- A soft sleeve that takes the first touch when a robot's elbow reaches the end of its swing.
- It sits on a steel core, Ø22, which hangs under the forearm. The core's foot, Ø25, ends 2 mm below the forearm and its tip is at 24 mm.
- The core's centre is 70 mm from the elbow's axis.
- The fixed block that it meets stands on the upper arm, from 8 to 26 mm below the forearm. With the elbow straight, the upper arm ends 57 mm from the elbow's axis on the sleeve's side, and its end plate adds 2 mm.
- The elbow works to 145° each way. First touch is wanted at 145.1°; the bare core would touch 1.25° later.
- A stalled drive presses it with 1.4 kN, until the core is solid.
- It must stay on the core by itself and be easy to renew. Indoors, 150 a year.

An angle of 1.25° at the point of contact is 1.5 mm, so the sleeve has to measure Ø25 outside once it is on the core. It is 22 mm long, from the core's foot to its tip, and covers all 16 mm that face the block.

Polyurethane stands repeated crushing and can be turned and drilled from rod, so no mould is needed. The bore is 21.5 mm, half a millimetre under the core. Stretched on, the sleeve grips without glue and can be pulled off when worn. The upper arm is only 2 mm under its tip, so the elbow is first set straight and the upper arm's end plate taken off; the sleeve then just clears the arm's end.

Stretching also swells the outside, as the wall's section keeps its area. A sleeve turned to Ø25 would grow to √(25² − 21.5² + 22²) = 25.4 mm, which brings the first touch forward by some 0.2°, to 144.9°. It would meet the block 0.1° inside the elbow's working range. So the outside is turned to Ø24.5, which stretches to √(24.5² − 21.5² + 22²) = 24.9 mm and touches at 145.1°. That is to be checked on the first fitted post.

The sleeve softens the touch; what it cannot hold, the core carries. A small chamfer breaks its lower outer edge.

CAD program (FreeCAD, mm):

```python
"""Elbow stop post."""

import math
import FreeCAD as App
import Part
from FreeCAD import Vector

LEAD_IN = 0.5
POST_D = 25
CORE = dict(foot_t=2, tight=0.5)  # in one piece with its stud, and as long as the sleeve
ELBOW_POST = dict(h=24, barrel=22)  # its core would meet the block at 146.4 degrees, and the forearm the base's fitting only at 146.75


def chamfered(outline, *corners, size=LEAD_IN):
    """A (diameter, z) line with the numbered corners broken; its ends stand on flat faces."""
    out = []
    for k, (d, z) in enumerate(outline):
        if k not in corners:
            out.append((d, z))
            continue
        for e, w in (outline[k - 1], outline[(k + 1) % len(outline)]):
            share = size / math.hypot((e - d) / 2, w - z)
            out.append((round(d + (e - d) * share, 3), round(z + (w - z) * share, 3)))
    return out


def turned(outline):
    """The half section of a round piece, from (diameter, z) corners."""
    points = [Vector(d / 2, 0, z) for d, z in outline]
    return Part.Face(Part.makePolygon(points + points[:1]))


def post_outline(post):
    """z = 0 is the forearm's underside, and z points down from it; the sleeve is stretched over its core."""
    bore, outside = post["barrel"] - CORE["tight"], POST_D - CORE["tight"]  # stretching swells the outside to about POST_D
    return chamfered([(bore, CORE["foot_t"]), (outside, CORE["foot_t"]), (outside, post["h"]), (bore, post["h"])], 2)


post = ELBOW_POST

sleeve = turned(post_outline(post)).revolve(Vector(0, 0, 0), Vector(0, 0, 1), 360)

result = sleeve
Part.show(result)
```
